This plate is the floor of a mobile robot's upper body. It carries the frame and electronics and keeps disinfectant mist out. Datum: plate centre, x right, y ahead, in mm.

- Below: four M8 pillars at (±149, 20) and (±149, −112).
- Above: four 20 mm square posts, M5 ends, at (±58, ±50).
- M4 equipment: (±97, 100), (±97, 180), (±51, 26), (±22, −18), (±22, −86), (−166, −158), (−106, −158); fan on a filter, both 60 square, (−237, −25), (−187, 25), drawing air from below.
- M4 shell lugs: radius 246.4, at 0°, ±80°, ±100° from ahead.
- M3 boards: (0 and ±80, −105 and −195); (163 and 229, −88 and 48).
- 3.5 mm tapping screws from above, into covers below: (182, 20), (116, −112), (−116, 20), (−182, −112).
- Cables: loose bundles at (±132, −18), through 32 mm openings that also let the fan's air out; one lead at (232, 66).
- Driver access to screws below: (±200, ±108), (±108, ±200).
- Surrounding shell: inner radius 262.7.
- Load: 350 N, plus a 103 N push 1,010 mm above.
- 120 a year.

Everything here is a hole pattern in one plane, so I laser-cut a disc and drill and tap it in a jig. I choose 5052-H32 aluminium, 6.35 mm thick: light, and deep enough for M4 and M3 threads, so equipment needs no nuts underneath.

The push is the hard load. With its share of the weight, a rear pillar can see about 520 N, 110 mm from the nearest post. Spread over 100 mm of plate, that is 57,200/672 = 85 MPa, well under the alloy's yield of about 190 MPa.

The radius is 258.5 mm. The gap of about 4 mm to the shell takes a 6 mm sponge strip, squeezed by three tenths, so the shell can still slide off. Post screws are countersunk from below to keep the underside flat. The cable holes are 34 mm, leaving room for edging round each bundle. Four slots, 38 by 7, feed the fan. Eight 10 mm holes let a straight driver reach the screws below; they must be plugged afterwards, to keep the mist out.

CAD program (FreeCAD, mm):

```python
"""Floor plate."""

import math
import FreeCAD as App
import Part
from FreeCAD import Vector

PLATE = 6.35
WALL = 3
CLEAR = {2.5: 2.9, 3: 3.4, 4: 4.5, 5: 5.5, 6: 6.6, 8: 9}  # ISO 273 medium holes
CHASSIS_TOP = 50
POST_L = 131
DECK_Z = CHASSIS_TOP + POST_L
DECK_TOP = DECK_Z + PLATE
BASE_SCREWS, DRIVER_WAY = [(-200, 108), (-108, 200), (108, 200), (200, 108)], 10  # of the front half; a straight driver reaches them through plugged holes in the floor plate
PILLAR_X = 149
PILLAR_H = 34.5
COVER_Y = (-132, 40)
PILLARS = [(x, y) for x in (-PILLAR_X, PILLAR_X) for y in (-112, 20)]
COVER_MID, COVER_SCREWS = sum(COVER_Y) / 2, [(33, 66), (-33, -66)]
RISER, RISER_D = (132, -18), 34  # cable ways through deck and floor, and air outlets of the body
RISERS = [(-RISER[0], RISER[1]), RISER]
FLOOR_Z = DECK_TOP + PILLAR_H
FLOOR_R = 258.5
FLOOR_TOP = FLOOR_Z + PLATE
LIGHT_LEAD, LIGHT_HOLE = (232, 66), 8  # over the light strip
TOWER = [(x, y) for x in (-58, 58) for y in (-50, 50)]
TOWER_M = 5
LUG_HOLE = 16
SEAM_ANGLES = (80, 100, 260, 280)  # lugs on shelf and floor plate hold the lower shells beside their seams
FOOT_ANGLES = (0, *SEAM_ANGLES)
COMPUTER_Y = 140
COMPUTER_SCREWS = [(x, y) for x in (-97, 97) for y in (-40, 40)]
FAN_AT = (-212, 0)
FAN_SCREWS = [(-25, -25), (25, 25)]
CONTACTORS = [(-22, -52), (22, -52)]
CONTACTOR_SCREW = (0, 34)
SAFETY_AT = (0, 26)
SAFETY_SCREW = (51, 0)
CHOPPER_AT = (-136, -158)
CHOPPER_SCREW = (30, 0)
POWER_AT = (0, -150)
POWER_HOLES = [(x, y) for x in (-80, 0, 80) for y in (-45, 45)]
CONTROL_AT = (196, -20)
CONTROL_HOLES = [(x, y) for x in (-33, 33) for y in (-68, 68)]


def polar(r, angle):
    return r * math.cos(math.radians(angle)), r * math.sin(math.radians(angle))


def holes(spots, d):
    """Holes through the plate."""
    return [Part.makeCylinder(d / 2, PLATE, Vector(x, y, 0)) for x, y in spots]


def countersinks(spots, size):
    """Holes for ISO 10642 screws."""
    r, head_r = CLEAR[size] / 2, 1.12 * size
    return holes(spots, CLEAR[size]) + [Part.makeCone(head_r, r, head_r - r, Vector(x, y, 0)) for x, y in spots]


def slot(x, y, length, width):
    """A slot through the plate, long in y."""
    r, h = width / 2, (length - width) / 2
    a, b = Vector(x + r, y - h, 0), Vector(x + r, y + h, 0)
    c, d = Vector(x - r, y + h, 0), Vector(x - r, y - h, 0)
    wire = Part.Wire([
        Part.LineSegment(a, b).toShape(),
        Part.Arc(b, Vector(x, y + length / 2, 0), c).toShape(),
        Part.LineSegment(c, d).toShape(),
        Part.Arc(d, Vector(x, y - length / 2, 0), a).toShape(),
    ])
    return Part.Face(wire).extrude(Vector(0, 0, PLATE))


def radius_at(line, z):
    """The radius of a cone through two corners (radius, height), at a height."""
    (r0, z0), (r1, z1) = line
    return r0 + (r1 - r0) * (z - z0) / (z1 - z0)


FOOT_CONE = [(266, 220), (260, 350)]
FOOT_LUG_R = radius_at(FOOT_CONE, FLOOR_TOP) - WALL - 0.2
FOOT_SPOTS = [polar(FOOT_LUG_R - LUG_HOLE, 90 - a) for a in FOOT_ANGLES]


def base_screws():
    return [(x, s * y) for s in (1, -1) for x, y in BASE_SCREWS]


def moved(spots, by):
    return [(x + by[0], y + by[1]) for x, y in spots]


def board_spots():
    return moved(POWER_HOLES, POWER_AT) + moved(CONTROL_HOLES, CONTROL_AT)


def cover_screws():
    return [spot for s in (-1, 1) for spot in moved(COVER_SCREWS, (s * PILLAR_X, COVER_MID))]


def switchgear_screws():
    units = [(spot, CONTACTOR_SCREW) for spot in CONTACTORS] + [(SAFETY_AT, SAFETY_SCREW), (CHOPPER_AT, CHOPPER_SCREW)]
    return [(x + s * dx, y + s * dy) for (x, y), (dx, dy) in units for s in (-1, 1)]


floor = Part.makeCylinder(FLOOR_R, PLATE)
cuts = [slot(FAN_AT[0] + 13 * (i - 1.5), FAN_AT[1], 38, 7) for i in range(4)]  # air inlet, under the filter
cuts += countersinks(TOWER, TOWER_M)
cuts += holes(PILLARS, CLEAR[8])
cuts += holes(RISERS, RISER_D)
cuts += holes([LIGHT_LEAD], LIGHT_HOLE)
cuts += holes(cover_screws(), CLEAR[4])
cuts += holes(moved(COMPUTER_SCREWS, (0, COMPUTER_Y)) + moved(FAN_SCREWS, FAN_AT) + switchgear_screws() + FOOT_SPOTS, 4)
cuts += holes(base_screws(), DRIVER_WAY)
cuts += holes(board_spots(), 3)

result = floor.cut(cuts)
Part.show(result)
```
